- Body of a double euro profile door cylinder. Datum: the plugs' axis and mid-length.
- Lock case: at most 33 mm high, 17 mm across the barrel, 10 mm across the web, finish included. Length 60 mm. M5 screw crosswise at mid-length, 19 mm below the axis.
- Two plugs, 12.95 mm across, one from each end. Flange 14.3 mm across, its inner face 28.575 mm from the middle, with 0.075 mm of float each way.
- A ring on each plug, 16.6 mm across, stops against the barrel 5 mm from the middle.
- Central cam, 8.4 mm wide, sweeping up to 15 mm radius through 360°.
- Five sprung pin stacks per end, 2.9 mm across, below the axis at 9.5, 13.5, 17.5, 21.5 and 25.5 mm from the middle. They are loaded from underneath and closed by 3.04 mm press-in plugs.
- Indoor and outdoor air; 200,000 a year.

The outline is the same along the whole length, so drawn free-cutting brass profile gives it without milling. It is drawn 0.1 mm under each limit, which leaves room for nickel plating.

A 13 mm bore gives the plugs 0.05 mm of play and leaves a 1.95 mm barrel wall. Counterbores of 14.5 mm, 1.5 mm deep, take the flanges and set the float.

The cam's gap is milled 10 mm wide, so its walls are the stops for the rings. It reaches 15.2 mm below the axis, clear of the 15 mm sweep. The bridge left under it is 9.25 mm high and carries the M5 thread, with only 1.3 mm of brass above the hole. This is the body's weakest place.

The chambers are 3 mm, drilled and reamed from the underside into the bore. Their 3.6 mm countersinks lead the closures in. Plating is masked from the fits.

The part in CadQuery (millimetres):

```python
"""Housing."""

import cadquery as cq

UNDER = 0.1  # the standard's sizes are the largest that the plated profile may have
HEIGHT, BARREL_D, WEB, LENGTH = 33 - UNDER, 17 - UNDER, 10 - UNDER, 60
AXIS_Z = HEIGHT - BARREL_D / 2
NECK_R, HOUSING_EDGE = 0.5, 0.3
GAP, GAP_DROP = 10, 15.2
SCREW_D, SCREW_DROP, SCREW_SINK_D = 5, 19, 5.6
SEAT_D = 14.5
BORE_D, SEAT_H = 13, 1.5
PROUD = 2
FACE_Y = LENGTH / 2 + PROUD
CODE = (2, 4, 6, 3, 5)  # the key's cuts, by depth; only their number counts here
FIRST_PIN, PITCH = 6.5, 4
STATIONS = [FIRST_PIN + i * PITCH for i in range(len(CODE))]
CHAMBER_D = 3
CHAMBER_SINK_D = 3.6


def euro_profile(length):
    """The standard outline about the plug's axis, as a bar of the given length."""
    profile = (
        cq.Workplane("XZ", origin=(0, length / 2, 0))
        .circle(BARREL_D / 2)
        .extrude(length)
        .union(
            cq.Workplane("XZ", origin=(0, length / 2, -AXIS_Z / 2))
            .slot2D(AXIS_Z, WEB, 90)
            .extrude(length)
        )
    )
    neck = cq.selectors.BoxSelector((-WEB, -1, -AXIS_Z / 2), (WEB, 1, -WEB / 2))
    return profile.edges("|Y").edges(neck).fillet(NECK_R)


housing = (
    euro_profile(LENGTH)
    .faces("|Y")
    .edges()
    .chamfer(HOUSING_EDGE)
    .cut(cq.Workplane("XY").box(2 * BARREL_D, GAP, 2 * GAP_DROP))
)

for plane, end in (("XZ", -1), ("ZX", 1)):
    housing = housing.copyWorkplane(
        cq.Workplane(plane, origin=(0, end * LENGTH / 2, 0))
    ).cboreHole(BORE_D, SEAT_D, SEAT_H, depth=LENGTH / 2)

housing = (
    housing.copyWorkplane(cq.Workplane("YX", origin=(0, 0, -AXIS_Z)))
    .pushPoints([(end * (FACE_Y - y), 0) for end in (-1, 1) for y in STATIONS])
    .cskHole(CHAMBER_D, CHAMBER_SINK_D, 90, depth=AXIS_Z)
)

for plane, side in (("ZY", -1), ("YZ", 1)):
    housing = housing.copyWorkplane(
        cq.Workplane(plane, origin=(side * WEB / 2, 0, -SCREW_DROP))
    ).cskHole(SCREW_D, SCREW_SINK_D, 90, depth=WEB / 2)

result = housing
```
